The lowest panel of a three-bay cabinet closes all three bays from below. Positions are from the middle of the cabinet's front.

1. Long rails hold it at front and rear, in seats 9 wide and 9 deep. The outer edges of the seats lie 21 and 373 back. Its upper face is flush with the rails.
2. Corner posts have their inner sides 647.5 to left and right, and stand 0 to 36 and 370 to 406 back. Their upright edges have 2 mm chamfers.
3. Between the posts, the end rails' inner faces are at 675.5. No gap should show there.
4. Two partitions, 15 thick and centred on 217 to each side, stand on it and on the long rails, from 20 to 394 back. They hold up its middle, with about 150 N on each.
5. Each bay carries 15 kg.
6. Humidity varies from 35 to 65%.
7. 2,000 a year.

A solid board 350 mm deep would swell over 4 mm in this range of humidity and push the rails apart. Veneered plywood stays put, and the stock 9 mm thickness fills the seats.

One sheet, 1350 x 351.5, covers all three bays. It runs on between the posts to within 0.5 mm of the end rails, and its corners are notched round the posts with 0.5 mm to spare. The notches have 4 mm inside corners, so the outline is routed in one pass. These corners clear the posts' chamfers by 0.2 mm.

Taken as a strip spanning 352 from front to rear, one bay sags about 0.7 mm under 15 kg, at 5000 MPa.

Under each partition are three countersunk holes for 4 mm screws, 90, 205 and 320 back. The screws hang the panel from the partition, at 50 N each, and their heads are out of sight below.

CAD program (OpenSCAD, mm):

```openscad
// Bottom. It lies in the long rails' rebates, and fills the recesses between the posts.

$fn = 96;

SIDES = [-1, 1];
PLAY = 0.5; // room at the edge of a panel
CORNER_R = 4; // routed inside corners
FLOOR_T = 9;
PARTITION_T = 15;
REBATE_W = 9; // seats of floors
SCREW_ROOM = 0.5;
FLOOR_SCREW = [4, 40];
WIDTH = 1499;
DEPTH = 432;
OVERHANG = 26;
POST_W = 76;
LIP = 19;
NICHE_D = 394;
POST_D = 36;
FLOOR_RAIL_T = 30;
SPAN = WIDTH - 2 * (OVERHANG + POST_W);
CASE_D = DEPTH - OVERHANG;
BAY = (SPAN - 2 * LIP) / 3;
POST_Y = [0, CASE_D - POST_D];
END_X = (SPAN + POST_W) / 2;
PARTITION_X = (BAY + PARTITION_T) / 2;
FLOOR_SCREW_Y = [90, 205, 320];
DOOR_T = 20;

front = FLOOR_RAIL_T - REBATE_W;
rear = front;
eps = 0.01;

module posts() {
    for (s = SIDES, y = POST_Y)
        translate([s * END_X, y + POST_D / 2])
            offset(r = CORNER_R)
                offset(delta = -CORNER_R)
                    square([POST_W + 2 * PLAY, POST_D + 2 * PLAY], center = true);
}

module outline() {
    width = 2 * (END_X - PLAY) - DOOR_T;
    difference() {
        translate([-width / 2, front])
            square([width, NICHE_D - rear - front - PLAY]);
        posts();
    }
}

module screw_hole() {
    head_r = FLOOR_SCREW[0];
    translate([0, 0, -eps]) {
        cylinder(h = FLOOR_T + 2 * eps, d = FLOOR_SCREW[0] + SCREW_ROOM);
        cylinder(h = head_r + eps, r1 = head_r + eps, r2 = 0);
    }
}

module floor_panel() {
    translate([0, 0, -FLOOR_T])
        difference() {
            linear_extrude(FLOOR_T) outline();

            // Screw holes, countersunk from below
            for (s = SIDES, y = FLOOR_SCREW_Y)
                translate([s * PARTITION_X, y, 0]) screw_hole();
        }
}

floor_panel();
```
